- Carries a video antenna behind the tail of a racing drone, where it gets knocked in every crash.
- Datum: X forward from the aircraft's centre, Y left, Z up from the frame plate.
- Antenna: head 16 mm across and 20 mm long, lying along X at z 16.2, rear end at x −68.3; 3 g with its lead. It is pushed in from behind.
- Two round columns, 4 mm across, at (−38.9, ±12), with their tops at z 20. A board will lie on them, so nothing may stand higher there.
- Room round the columns: a transmitter ends at x −35.75, and the canopy's walls stand 15.6 mm from the centre plane.
- Propeller discs pass 19 mm from the centre plane on both sides.
- Load: 0.4 N from the antenna in the rated knock; direct hits are harder and should do no damage.
- 2,000 a year, outdoors.

A rigid bracket would pass a direct hit on to the antenna or the columns. TPU folds and springs back, and it can also do the fastening.

The ring's bore is 15.4 mm for a 16 mm head, a stretch of 4%. The sleeves are bored 3.6 mm for the 4 mm columns, a stretch of 11%. No screws are needed. The ring is 7.5 mm wide with a 2.4 mm wall. Each sleeve is 7.6 mm tall, centred on the antenna's axis, and ends level with the column's top. Stretched from 6.1 to about 6.3 mm across, it just touches the transmitter, which does no harm in soft TPU.

Two stays join ring and sleeves. They are as tall as the sleeves, which keeps the antenna from drooping, and thicken from 2 mm at the ring to 5 mm at the column.

The mould parts on the antenna's axis, with 1° of draft above and below. A slide forms the ring's bore and two pins form the sleeves.

The part in build123d (millimetres):

```python
"""Antenna holder. A ring round the antenna's head, on two stays that slip over the posts. It has draft up and down from the antenna's axis."""

import math
from build123d import *

POST_X, POST_Y, POST_D, POST_H = -38.9, 12, 4, 20
ANTENNA_Z = 16.2
ANTENNA_D = 16
RING_X, RING_W, RING_D = -57.5, 7.5, 20.2
SLEEVE_D, SLEEVE_H = 6.1, 2 * (POST_H - ANTENNA_Z)
HOLDER_BORE, SLEEVE_BORE = ANTENNA_D - 0.6, POST_D - 0.4  # the soft holder stretches over antenna and posts
ON_FLOOR = (Align.CENTER, Align.CENTER, Align.MIN)


def both_sides(half):
    """A closed outline from its half on +y; corners may carry a radius."""
    return [*half, *((p[0], -p[1], *p[2:]) for p in reversed(half) if p[1])]


POST_HOLES = [(POST_X, POST_Y), (POST_X, -POST_Y)]


def antenna_seat(length):
    """The bore for the antenna's head, from just ahead of the ring rearward."""
    return Pos(RING_X + RING_W + 2, 0, ANTENNA_Z) * Rot(0, -90, 0) * Solid.make_cylinder(HOLDER_BORE / 2, length)


lean, half = math.tan(math.radians(1)), SLEEVE_H / 2
stay = [(RING_X + 1.5, RING_D / 2 - 1.6, 2), (RING_X + RING_W, RING_D / 2 - 1.1, 3.2), (POST_X, POST_Y - 0.4, SLEEVE_D - 1.1)]  # x, y, width
seat = antenna_seat(RING_W + 2)
with BuildPart() as holder:
    with BuildSketch(Plane.YZ.offset(RING_X)):
        with Locations((0, ANTENNA_Z)):
            Circle(RING_D / 2)
    extrude(amount=RING_W)
    for way in (1, -1):
        split(bisect_by=Plane((RING_X + RING_W, 0, ANTENNA_Z), z_dir=(1, 0, way * lean)), keep=Keep.BOTTOM)
    for side in (1, -1):
        sections = [[(x, side * y + a, ANTENNA_Z + z) for a, z in both_sides([(wide / 2, 0), (wide / 2 - half * lean, half), (half * lean - wide / 2, half), (-wide / 2, 0)])] for x, y, wide in stay]
        add(Solid.make_loft([Wire.make_polygon(corners) for corners in sections], ruled=True))
    add(seat, mode=Mode.SUBTRACT)
    with Locations(*[Pos(x, y, ANTENNA_Z) * Rot(turn, 0, 0) for x, y in POST_HOLES for turn in (0, 180)]):
        Cone(SLEEVE_D / 2, SLEEVE_D / 2 - half * lean, half, align=ON_FLOOR)
    with Locations(*[(x, y, ANTENNA_Z) for x, y in POST_HOLES]):
        Cylinder(SLEEVE_BORE / 2, SLEEVE_H, mode=Mode.SUBTRACT)

result = holder.part
```
